- Carries the rotor of an upright turbomolecular pump at 60,000 rpm. Heights are in mm from the pump's feet.
- Rotor: aluminium, bore 14.00 mm from 72.4 to 153, fitted from above. It may be warmed to 120 °C at most, and should run below 90 °C.
- Ball bearing, fitted from below: bore 8 mm, inner ring 11.5 mm outside, from 26.15 to 32.15.
- A nut clamps that ring: M6 x 1 from 13 to 20.5, then an 8.00 mm centring bore.
- Motor magnet, fitted from below: bore 10 mm, from 50 to 64, in a 15.6 mm sleeve.
- Backup bearing: bore 5 mm, from 156.5 to 161.5. Only a knock may bring contact, after 0.2 mm.
- Clear a 12 mm hole from 34 to 41.
- Loads: 30 N upward from magnets; half-speed torque 80 W / 3,142 rad/s = 0.025 N m.
- Surroundings: vacuum, with oil at the lower end.
- 2,000 a year.

Every seat has to run true with the others, so the shaft is turned, hardened and then ground. Stainless 420 hardens, which the tip needs when a knock rubs it against the backup bearing. The tip is 4.6 mm across, for 0.2 mm of play.

The rotor grips a 14.035 mm seat from 72.4 to 120. Warming by 70 K takes 14 x 70 x 13e-6 = 0.013 mm of the 0.035 mm shrink; the rest is there for the bore's growth at speed. A rotor at 120 °C opens only about 0.032 mm, so the shaft is chilled as well. Above the seat it is 13.8 mm, so the rotor slides freely until the last 48 mm.

A 16 mm collar locates the rotor on top and stops the magnet beneath. The magnet's seat is 9.96 mm, which leaves 0.02 mm all round for adhesive. Its lower end is the shoulder for the bearing. Below the bearing, a 7.99 mm journal leads the ring on and centres the nut.

CAD program (CadQuery, mm):

```python
"""Shaft."""

import cadquery as cq

SPIGOT_Z = 72
DISC_T = 1.5
DISC_GAP = 0.4
DISCS = 3
DISC_LIFT = 0.2  # more room above each disc: the preload lifts the rotor on its support, and the lowest disc dishes upward at speed
PLATE_T = 6
DRAG_SPACER = DISC_T + 2 * DISC_GAP + DISC_LIFT
DRAG_PITCH = PLATE_T + DRAG_SPACER
DISC_Z = [SPIGOT_Z + DISC_GAP + i * DRAG_PITCH for i in range(DISCS)]
ROWS_Z = 120
POST_Z = 154.5
BACKUP, BACKUP_Z, BACKUP_GAP, POCKET_Z = (2.5, 3.45, 5.5, 5), POST_Z + 2, 0.2, 153  # 685: bore, inner ring, outside radii, width
SHAFT_R, COLLAR_R, SHAFT_Z, SHAFT_THREAD, JOURNAL_Z = 7, 8, 15, 6, 22.5
MOTOR_Z = 50
MOTOR_H = 14
MOTOR_MAGNET_R = (5, 7)
SUPPORT_Z = 26
FLOAT = 0.15
BEARING, BEARING_Z = (4, 5.75, 9.5, 6), SUPPORT_Z + FLOAT  # 698: bore, inner ring, outside radii, width


def profile(*points):
    """A closed (radius, height) outline, to be revolved about Z."""
    return cq.Workplane("XZ").polyline(points).close()


SEAT_R, SEAT_TOP = SHAFT_R + 0.0175, ROWS_Z  # ground to suit the bore; 0.035 of shrink holds in the hub's waist, at speed and hot
MOTOR_SEAT_R, JOURNAL_R, BEARING_TOP = MOTOR_MAGNET_R[0] - 0.02, BEARING[0] - 0.005, BEARING_Z + BEARING[3]
TIP_PIN_R, SHAFT_TOP = BACKUP[0] - BACKUP_GAP, BACKUP_Z + BACKUP[3] + 0.5
SHAFT_LOWER = [(SHAFT_THREAD / 2 - 0.7, SHAFT_Z), (SHAFT_THREAD / 2, SHAFT_Z + 0.7), (SHAFT_THREAD / 2, JOURNAL_Z), (JOURNAL_R - 0.4, JOURNAL_Z),
               (JOURNAL_R, JOURNAL_Z + 0.8), (JOURNAL_R, BEARING_Z),  # leads the bearing on, and centres the oil feed nut
               (BEARING[0], BEARING_Z), (BEARING[0], BEARING_TOP), (MOTOR_SEAT_R, BEARING_TOP), (MOTOR_SEAT_R, MOTOR_Z + MOTOR_H), (COLLAR_R, MOTOR_Z + MOTOR_H)]
SHAFT_UPPER = [(TIP_PIN_R - 0.3, SHAFT_TOP), (TIP_PIN_R, SHAFT_TOP - 0.3), (TIP_PIN_R, POCKET_Z), (SHAFT_R - 0.5, POCKET_Z), (SHAFT_R - 0.1, POCKET_Z - 1.5),
               (SHAFT_R - 0.1, SEAT_TOP + 2), (SEAT_R, SEAT_TOP), (SEAT_R, DISC_Z[0]), (COLLAR_R, DISC_Z[0])]

shaft = profile((0, SHAFT_Z), *SHAFT_LOWER, *SHAFT_UPPER[::-1], (0, SHAFT_TOP)).revolve(360, (0, 0, 0), (0, 1, 0))

result = shaft
```
